Fifty times a year we need the equipment floor of a mobile robot. Coordinates in mm from the drive axle's middle, x right as seen from the front, y rearwards. It lies on a profile frame covering x ±282, y −425 to 395, whose side rails are 45 wide. M8 screws go down at (±166; −125, 372.5) and (±259.5; 300), with the cabinet's runners 15 mm above the two at y −125 and nothing close above the rest, and at (±259.5; −360, −220, −80) through a tube frame. Posts stand on it at (±257.5; 47, 380) and (−257.5; 15), each held by an M8 screw from below. M4 screws and studs from above hold a 13 kg cabinet's feet at (−161, 179; −348, −103), brackets at (±257.5; 343), and small units at (−113, −67; −68), (−233; 167, 263), (−180, 20; 230) and (55, 165; 215). Cables rise through a 54 mm grommet at (0; −71).

This plate is mostly a map of holes, so the choice left is material and thickness. Both follow from the screws.

The posts stand over the side rails, so their M8 heads must lie flush in the underside or the plate would rock. On top, raised heads 4.4 mm high would still clear the runners, but flush ones keep the floor smooth. An M8 countersink, 18 mm across, is 4.5 mm deep: it would cut right through 4 mm plate, while 6 mm leaves a 1.5 mm land.

Six millimetres also gives the M4 screws eight turns of thread, so the feet, brackets and units need no nuts that nobody could reach later. The loads are small: 13 kg on four feet is 32 N each.

In 6061 the plate weighs 564 × 820 × 6 mm × 2.7 g/cm³ = 7.5 kg; steel would weigh nearly three times as much. The outline is laser cut, and the holes are drilled, sunk and tapped in a jig.

The model, in CadQuery:

```python
"""Floor plate."""

from math import cos, radians, sin
import cadquery as cq

SHEET = 1.5
CORE_X = 180
RISER, RISER_Y = 25, (-125, 372.5)
RISER_X = CORE_X - SHEET - RISER / 2
PLATFORM_X = 282
PLATFORM_Y = (-425, 395)
BIG = 45
LIGHT = 30
FLOOR_THICK = 6
RAIL_X = PLATFORM_X - BIG / 2
FLOOR_BOLTS = [(x * RAIL_X, 300) for x in (-1, 1)]
FLOOR_HOLE, FLOOR_HOLE_D = (0, -71), 54
FRAME_X = 272.5
FRAME_Y = (-440, 0)
FRAME_BOLTS = [(x * RAIL_X, y) for x in (-1, 1) for y in (-360, -220, -80)]
REAR_X = FRAME_X - LIGHT / 2
REAR_Y = (47, 380)
MAST_Y = FRAME_Y[1] + LIGHT / 2
BOX_AT = (9, -268)
UNITS = {
    "Fuse block": ("fuse block 32 V 100 A with negative bus: slow fuses of 30 A, 2 x 15 A, 10 A and 2 A", (110, 50, 32), 250, "black plastic", "chassis", [(0, -150, 0)]),
    "Contactor": ("two-pole DC contactor 24 V 50 A with mirror contact, coil 3 W", (45, 40, 45), 300, "grey plastic", "chassis", [(-38, -225, 0), (38, -225, 0)]),
    "Wheel driver": ("brushless servo driver 24 V 15 A, 30 A peak, CAN, brake output, safe torque off, encoder output", (120, 75, 34), 400, "blue paint", "chassis", [(-160, -237, 0), (160, -237, 0)]),
    "Safety relay": ("two-channel safety controller 24 V 3 W with delayed, pulse-tested outputs and speed monitor", (100, 45, 40), 250, "yellow plastic", "chassis", [(-45, -305, 0)]),
    "Base computer": ("fanless computer 12 V 45 W with solid-state drive and CAN", (190, 150, 50), 1600, "aluminium", "bay", [(-80, 230, 0)]),
    "Converter 12 V": ("DC converter 24 V to 12 V 120 W", (100, 70, 36), 450, "aluminium", "bay", [(110, 215, 0)]),
    "Inertial unit": ("inertial measuring unit, USB 5 V", (36, 36, 16), 40, "#c0281e paint", "floor", [(-90, -68, 0)]),
    "Hub": ("self-powered USB hub 12 V, 5 V 1.5 A a port", (86, 28, 78), 300, "black paint", "floor", [(-233, 215, 90)]),
    "Arm computer": ("industrial computer 24 V 60 W with solid-state drive", (200, 140, 60), 1900, "aluminium", "box", [(-90, -30, 0)]),
    "Converter 48 V": ("DC converter 24 V to 48 V, 1300 W peak", (200, 60, 100), 1900, "aluminium", "box", [(-90, 82, 0)]),
    "Converter 24 V": ("isolated DC converter 24 V to 24 V 150 W", (64, 44, 35), 300, "aluminium", "box", [(72, 98, 0)]),
    "Dump resistor": ("braking resistor 10 ohm 100 W, aluminium clad, with thermal cut-out", (65, 46, 26), 130, "brass", "box", [(163, 94, 0)]),
    "IO module": ("input and output module 24 V, 8 in and 8 out, analogue channels", (64, 28, 50), 150, "green plastic", "box", [(72, -100, 0), (72, -68, 0)])}
EAR = 10
CLEAR = {2: 2.4, 2.5: 2.9, 3: 3.4, 4: 4.5, 5: 5.5, 6: 6.6, 8: 9, 10: 11}


def polar(r, angle):
    return r * cos(radians(angle)), r * sin(radians(angle))


def unit_ears(carrier):
    """Where the screws of the electrical units on one carrier go."""
    return [(x + dx, y + dy) for _, size, _, _, on, spots in UNITS.values() if on == carrier for x, y, turn in spots for dx, dy in (polar(size[0] / 2 + EAR / 2, turn + a) for a in (0, 180))]


RISERS = [(x * RISER_X, y) for x in (-1, 1) for y in RISER_Y]
RUNNER_X = (-170, 170)
BOX_FEET_Y = (-80, 165)
BOX_FEET = [(BOX_AT[0] + x, BOX_AT[1] + y) for y in BOX_FEET_Y for x in RUNNER_X]
REAR_POSTS = [(x * REAR_X, y) for x in (-1, 1) for y in REAR_Y]
GUSSET_SCREWS = [(x * REAR_X, REAR_Y[1] - LIGHT / 2 - 22) for x in (-1, 1)]

top = cq.Workplane("XY", origin=(0, 0, FLOOR_THICK))
underside = cq.Workplane("YX")  # faces down; its points are (y, x)

plate = (
    cq.Workplane("XY")
    .moveTo(0, sum(PLATFORM_Y) / 2)
    .rect(2 * PLATFORM_X, PLATFORM_Y[1] - PLATFORM_Y[0])
    .extrude(FLOOR_THICK)
    .edges("|Z")
    .fillet(2)
)

# plain, countersunk and M4 tapped holes from the top
plate = (
    plate.copyWorkplane(top)
    .pushPoints([FLOOR_HOLE])
    .hole(FLOOR_HOLE_D)
    .copyWorkplane(top)
    .pushPoints(FRAME_BOLTS)
    .hole(CLEAR[8])
    .copyWorkplane(top)
    .pushPoints(RISERS + FLOOR_BOLTS)
    .cskHole(CLEAR[8], 18, 90)
    .copyWorkplane(top)
    .pushPoints(unit_ears("floor") + unit_ears("bay") + GUSSET_SCREWS + BOX_FEET)
    .hole(4)
)

# countersunk holes from below, for the rear posts and the mast
plate = (
    plate.copyWorkplane(underside)
    .pushPoints([(y, x) for x, y in [*REAR_POSTS, (-REAR_X, MAST_Y)]])
    .cskHole(CLEAR[8], 18, 90)
)

result = plate
```
